The knee hinge of a motorised leg splint turns on one of these on each side. On one side it also carries the magnet that an angle sensor reads; both sides use the same item.

All positions run outward from the inner face of the thigh's plate.
- Thigh plate: 0 to 5, bore 10. The pin is fixed to it for good.
- Shin plate: 6.1 to 11.1, with a flanged bush of 10 bore that runs from 5.15 to 12.1. Its flange, 0.95 thick, lies between the plates.
- Shim ring: 1 thick, up to 12.15. It must be kept on by a removable E-clip, DIN 6799 size 8.
- Magnet: 6 × 3 disc, magnetised across its diameter. The sensor's face is at 23.1 and wants 1.5 of air.
- On the other side, a cap's roof is at 22.2.
- Load: 200 N across the pin. Swing about 140°, slow.
- 800 a year.

The sensor sets the length: 23.1 less 1.5 of air puts the end at 21.6, which also stays 0.6 under the other side's cap. A seat Ø6.1 × 3 in that end takes the magnet flush.

I turn the pin from stainless bar in one chucking, so shank, groove and magnet seat share one axis; an eccentric magnet would read as a false angle. Stainless 304 is close to non-magnetic and hardly disturbs the magnet's field.

The shank is Ø9.96 for the 10 mm bores. An Ø15 × 2.5 head seats on the thigh plate and sets the depth before welding. The groove is Ø8, 1.1 wide, and starts at 12.25, just past the shim. The 1 mm clip can move out to 12.35 in it, which leaves 7.35 from the thigh plate for flange, shin plate and shim, 6.95 in all: 0.4 of play. The magnet's air then runs from 1.35 to 1.75; if the sensor's data sheet allows less, a second shim of 0.2 halves the play.

Strength is ample: 200 N about 4 mm out from the plate gives under 10 MPa, and the bush sees about 3 MPa.

CAD program (build123d, mm):

```python
"""Knee pin."""

from build123d import *

def shape(points):
    """A flat face through the points, looking up."""
    points = [Vector(*p) for p in points]
    area = sum(a.cross(b).Z for a, b in zip(points, points[1:] + points[:1]))
    return Face(Wire.make_polygon(points if area > 0 else points[::-1]))


def turned(*profile):
    """A round piece about z from its half section, as (radius, z)."""
    with BuildPart() as piece:
        revolve(Plane.XZ * shape(profile), Axis.Z)
    return piece.part


def ring(outer, inner, height, start=0):
    return turned((inner / 2, start), (outer / 2, start), (outer / 2, start + height), (inner / 2, start + height))


KNEE_PIN = [(7.5, -2.5), (7.5, 0), (4.98, 0), (4.98, 21.1), (4.5, 21.6)]
KNEE_GROOVE, MAGNET = (8, 12.25, 1.1), (6, 3)
KNEE_BORE = (MAGNET[0] + 0.1, MAGNET[1])

with BuildPart() as pin:
    add(turned((0, KNEE_PIN[0][1]), *KNEE_PIN, (0, KNEE_PIN[-1][1])))
    add(ring(12, KNEE_GROOVE[0], KNEE_GROOVE[2], KNEE_GROOVE[1]), mode=Mode.SUBTRACT)
    with Locations((0, 0, KNEE_PIN[-1][1])):
        Hole(KNEE_BORE[0] / 2, KNEE_BORE[1])

result = pin.part
```
